Design the shell that carries the first segment of a finger in a hand exoskeleton; 36 a year. Origin is the knuckle's centre, x toward the middle joint, y toward the palm. The finger is 19 mm wide, its back 9.5 mm above the axis. It is laid in from the palm side and held by 6 mm tape.

All link pins are 3 mm:
- (7.4, −24.8): a lever's fork, 10 mm inside.
- (−8.5, −27.2): a guide link, 4 by 6 mm, 20 N; the pin takes 9.5 mm.
- (28.9, −21.6): a stay's 4.5 mm slot, 25 N.
- (41.9, 0): the next shell's ears, 11.8 mm off centre, on 4 mm pins glued into yours.

Between finger and links passes a fixed nose, 15 mm wide with its lever. Its root, 8 mm deep and the guide link's other pivot, moves from (2.7, −16.7) to (−5.9, −12.1); its tip, 6.4 mm deep, circles the lever's pin from (11, −15.4) through (7.4, −14.7) to (0.6, −17.4).

The nose sweeps the space over the knuckle, so the two rear pivots can't stand straight up from the shell. They sit on a strut that rises from the back at about x 21.5, bends at (17.5, −22) and reaches rearward over the nose. It is 9.5 mm thick, which fits inside the lever's fork, and has a 4.5 mm slot for the guide link.

The guide link loads the strut's tail with 20 N, 16 mm from the lever's pin. Two cheeks 6.4 by 2.5 mm would take even that full length at about 9 MPa.

The sleeve is an arch with 1.6 mm walls, 20.4 mm clear and open below, with a slotted tab under each hem for the tape. Where the nose's tip passes, the rear edge of its crest is cut down to about 0.7 mm. A 4 mm tongue carries the stay. The hinge ears are 1.4 mm thick and leave 0.2 mm to the next shell's.

I print it solid in PLA, on its side in fine layers, which run along the ears and posts. The pivot bores are drilled.

CAD program (CadQuery, mm):

```python
"""Finger first shell."""

import math
import cadquery as cq

BORE_D = 3.1
EYE_D = 6.4
BORE_LEAD = 0.3
PLAY = 0.25  # between printed faces that slide
TONGUE = 2  # half the thickness of a link in the middle layer
NARROW = (2.25, 4.75)  # inner and outer face of a cheek beside a tongue
WIDE = (5, 7.5)  # the same for a cheek outside a narrow fork
LEAD_IN = 0.4
NOSE_D = 8
FINGER = {
    "O": (0, 0), "D": (14.5, -21.5),
    "J": (13, -11.5),
    "K": (5, -14), "L": (0, -28.5), "F": (34, -12),
    "PIP": (40, 12.5),
}
SWING = (-21, 91)
SHELL_WALL, SHELL_HEM, SHELL_DEPTH = 1.6, 3, 24
JOINT_W = 20.4  # clear width at the wearer's joint
CRESTS = (12.4, 11.6)  # height of the shell's back over the digit's axis, at its rear and at its front
TAPE_AT = 29
TAPE_W, TAPE_T, TAPE_BAR, TAPE_TAB = 6, 0.8, (4.6, 7), 10  # the tape; the bar that it is folded round, and the width of that bar's tab
STRUT = ((17.5, -22), (21.5, -12))  # its knee and its foot
STRUT_D = 8
EAR_D, EAR_T = 11, 1.4
SIDE_GLUED_D = 4.1


def heading(v):
    return math.degrees(math.atan2(v.y, v.x))


def turned(v, angle):
    c, s = math.cos(math.radians(angle)), math.sin(math.radians(angle))
    return cq.Vector(v.x * c - v.y * s, v.x * s + v.y * c)


def local(pins, a, b, name):
    """Where a pivot lies in the frame of the link from a to b."""
    origin = cq.Vector(pins[a])
    return turned(cq.Vector(pins[name]) - origin, -heading(cq.Vector(pins[b]) - origin))


def span(pins, a, b):
    return math.dist(pins[a], pins[b])


def pose(swing):
    """The pivots around the shell when the lever has swung so far."""
    now = {name: cq.Vector(FINGER[name]) for name in "JK"}
    now["D"] = now["J"] + turned(cq.Vector(FINGER["D"]) - now["J"], swing)

    link = now["D"] - now["K"]
    r, s, gap = span(FINGER, "K", "L"), span(FINGER, "D", "L"), link.Length
    x = (r * r - s * s + gap * gap) / (2 * gap)
    y = math.copysign(math.sqrt(r * r - x * x), local(FINGER, "K", "D", "L").y)
    now["L"] = now["K"] + turned(cq.Vector(x, y), heading(link))

    for name in ("O", "PIP"):
        now[name] = now["L"] + turned(local(FINGER, "L", "D", name), heading(now["D"] - now["L"]))
    return now


def disc(at, d, low, high):
    return cq.Workplane("XY", origin=(at.x, at.y, low)).circle(d / 2).extrude(high - low)


def strip(a, b, width, low, high):
    middle = (a + b) * 0.5
    return (
        cq.Workplane("XY", origin=(middle.x, middle.y, low))
        .slot2D((b - a).Length + width, width, heading(b - a))
        .extrude(high - low)
    )


def taper(a, a_d, b, b_d, low, high):
    """Two round ends of different diameters, and the tangents between them."""
    lean = math.degrees(math.acos((a_d - b_d) / 2 / (b - a).Length))
    ahead = (b - a).normalized()
    left, right = turned(ahead, lean), turned(ahead, -lean)
    rear, front = a + left * (a_d / 2), b + right * (b_d / 2)
    return (
        cq.Workplane("XY", origin=(0, 0, low))
        .moveTo(rear.x, rear.y)
        .threePointArc(a - ahead * (a_d / 2), a + right * (a_d / 2))
        .lineTo(front.x, front.y)
        .threePointArc(b + ahead * (b_d / 2), b + left * (b_d / 2))
        .close()
        .extrude(high - low)
    )


def finger_room(ends, inset):
    """An arch with straight sides between two x, so far inside a shell's skin."""
    width = JOINT_W + 2 * SHELL_WALL - 2 * inset
    sections = [
        cq.Workplane("YZ", origin=(x, (SHELL_DEPTH - crest) / 2, 0))
        .slot2D(SHELL_DEPTH + crest - 2 * inset, width)
        .val()
        for x, crest in zip(ends, CRESTS)
    ]
    return cq.Workplane(obj=cq.Solid.makeLoft(sections, True))


def sleeve(side, ends):
    """The arch over a digit, cut to its outline from the side, with a slotted tab for the tape under each hem."""
    outline = cq.Workplane("XY", origin=(0, 0, -20)).polyline(side).close().extrude(40).edges("|Z").fillet(0.9)
    tab = (
        cq.Workplane("XY")
        .box(TAPE_TAB, TAPE_BAR[1], 40)
        .edges("|Z")
        .fillet(1.2)
        .translate((TAPE_AT, TAPE_BAR[1] / 2, 0))
    )
    slot = (
        cq.Workplane("XY")
        .box(TAPE_W + 0.6, TAPE_T + 0.6, 50)
        .translate((TAPE_AT, TAPE_BAR[0] - (TAPE_T + 0.6) / 2, 0))
    )
    arch = finger_room(ends, 0).cut(finger_room(ends, SHELL_WALL))
    return arch.intersect(outline.union(tab).cut(slot))


start = 8

knee, foot = (cq.Vector(p) for p in STRUT)
opened, closed = SWING
end = span(FINGER, "O", "PIP")
ends = (start - 1, end + 1)
saddle, tail, stay = (local(FINGER, "O", "PIP", name) for name in "DLF")
states = [pose(opened + (closed - opened) * share) for share in (0, 0.35, 1)]
roots, heels = ([local(state, "O", "PIP", name) for state in states] for name in "KJ")

# the strut
strut = (
    strip(tail, saddle, EYE_D, -NARROW[1], NARROW[1])
    .union(taper(saddle, EYE_D + 0.4, knee, STRUT_D, -NARROW[1], NARROW[1]))
    .union(strip(knee, foot, STRUT_D, -NARROW[1], NARROW[1]))
    .faces("<Z or >Z")
    .edges()
    .chamfer(LEAD_IN)
)
side = [(start, -16), (end - 8.5, -16), (end, 0), (end, SHELL_HEM), (start + 6, SHELL_HEM), (start + 3, -2)]
shell = strut.cut(finger_room(ends, SHELL_WALL - 0.2)).union(sleeve(side, ends))

# room for the guide link, open and closed
shell = shell.cut(disc(tail, 11, -NARROW[0], NARROW[0]))
for k in (0, -1):
    shell = shell.cut(strip(tail, roots[k], EYE_D + 0.5, -NARROW[0], NARROW[0]))

# and for the anchor's nose
nose = WIDE[1] + PLAY
shell = shell.cut(taper(roots[0], NOSE_D + 0.8, heels[0], EYE_D + 0.6, -nose, nose))
shell = shell.cut(strip(heels[0], heels[1], EYE_D + 0.8, -nose, nose))

# a tongue from the shell's crest up to an eye
base = 1.1 - (CRESTS[1] + 0.3)
post = (
    cq.Workplane("XY", origin=(0, 0, -TONGUE))
    .polyline([(stay.x - 7, base), (stay.x - 2.2, stay.y), (stay.x + 2.2, stay.y), (stay.x + 2.5, base)])
    .close()
    .extrude(2 * TONGUE)
)
eye = disc(stay, EYE_D, -TONGUE, TONGUE).faces("<Z or >Z").edges().chamfer(LEAD_IN)
shell = shell.union(post).union(eye)

# inner ears
joint = cq.Vector(end, 0)
low = JOINT_W / 2
high = low + EAR_T
ear = disc(joint, EAR_D, low, high)
clearance = disc(joint, EAR_D + 1, high, high + 1)
shell = (
    shell.union(ear)
    .union(ear.mirror("XY"))
    .cut(disc(joint, EAR_D + 1, -low, low))
    .cut(clearance)
    .cut(clearance.mirror("XY"))
    .cut(disc(joint, SIDE_GLUED_D, -20, 20))
)

# pivot bores, with a chamfer at every mouth
for pivot in (stay, saddle, tail):
    shell = shell.cut(disc(pivot, BORE_D, -20, 20))
result = (
    shell.edges("%CIRCLE")
    .filter(lambda e: abs(2 * e.radius() - BORE_D) < 0.01 and e.Length() > 3 * BORE_D)
    .chamfer(BORE_LEAD)
)
```
